A robot car's plastic wheel must push on and pull off by hand, while this part stays on the gearbox shaft and drives it.

All distances are from the shaft's retaining clip, against which the part rests.
- Shaft: 2.97 mm across, ending at 9.55 mm. A flat, 1 mm off the axis, runs from 1.05 mm to the end.
- Wheel hub: a hexagonal socket for 8 mm across flats. Its mouth is at 4.0 mm, and its floor must stop at 15 mm.
- Three sprung barbs in the socket reach in to 3.7 mm from the axis, between 5.5 and 6.2 mm. They need something to catch behind.
- Whatever holds this part to the shaft must be reachable with the wheel off, and clear of the hub.
- Torque up to 0.20 N m; side pull 9 N.
- Make 10,000 a year.

Hexagon bar is sold at 8 mm across flats, so the driving faces need no milling. I saw it from C360 brass, face it to 15 mm, chamfer both ends and ream a 3 mm bore right through.

A turned groove, 7 mm across and 1.8 mm wide, starts 4.7 mm from the clip. It gives the barbs room to spring in and an edge to catch on. The wall under it is still 2 mm thick.

An M2.5 set screw bears on the shaft's flat. Its hole is centred at 2.5 mm, so it ends at 3.75 mm, just short of the hub's mouth, and lies over the flat. The wall there is 2.5 mm thick, enough for five turns of thread. A 3 mm screw ends flush with the hexagon.

The bore is chamfered at the clip end, so that it starts easily on the shaft.

The part in CadQuery (millimetres):

```python
"""Wheel coupler. Slid on the shaft up to the clip, and screwed tight before the wheel is pushed over it."""

from math import radians, sqrt, tan
import cadquery as cq

LEAD_IN = 0.3
SHAFT_D = 3
COUPLER_AF = 8
COUPLER_L = 15
SET_SCREW = (2.5, 3)
SET_SCREW_Z = 2.5
CATCH_D, CATCH_W, CATCH_Z = 7, 1.8, 4.7  # the coupler's groove for the hub's barbs
HEX_CHAMFER = 30


def lean(height, angle):
    return abs(height) * tan(radians(angle))


def hex_bar(across_flats, length):
    """A hexagon with flats toward y, its corners chamfered at both ends."""
    corner_r = across_flats / sqrt(3)
    drop = lean(corner_r - across_flats / 2 + LEAD_IN / 3, HEX_CHAMFER)
    face_r = across_flats / 2 - LEAD_IN / 3
    envelope = (
        cq.Workplane("XZ")
        .polyline([
            (0, 0),
            (face_r, 0),
            (2 * corner_r - face_r, 2 * drop),
            (2 * corner_r - face_r, length - 2 * drop),
            (face_r, length),
            (0, length),
        ])
        .close()
        .revolve(360, (0, 0), (0, 1))
    )
    return cq.Workplane("XY").polygon(6, 2 * corner_r).extrude(length).intersect(envelope)


bar = hex_bar(COUPLER_AF, COUPLER_L)
coupler = (
    bar.faces(">Z").workplane(origin=(0, 0, 0)).hole(SHAFT_D)
    .faces("<Z").edges(cq.selectors.RadiusNthSelector(0)).chamfer(LEAD_IN)
)

groove = (
    cq.Workplane("XY", origin=(0, 0, CATCH_Z))
    .circle(COUPLER_AF)
    .circle(CATCH_D / 2)
    .extrude(CATCH_W)
)
coupler = coupler.cut(groove)

# Tapped M2.5 for the set screw
set_screw = (
    cq.Workplane("XZ", origin=(0, 0, SET_SCREW_Z))
    .circle(SET_SCREW[0] / 2)
    .extrude(-COUPLER_AF)
)
result = coupler.cut(set_screw)
```
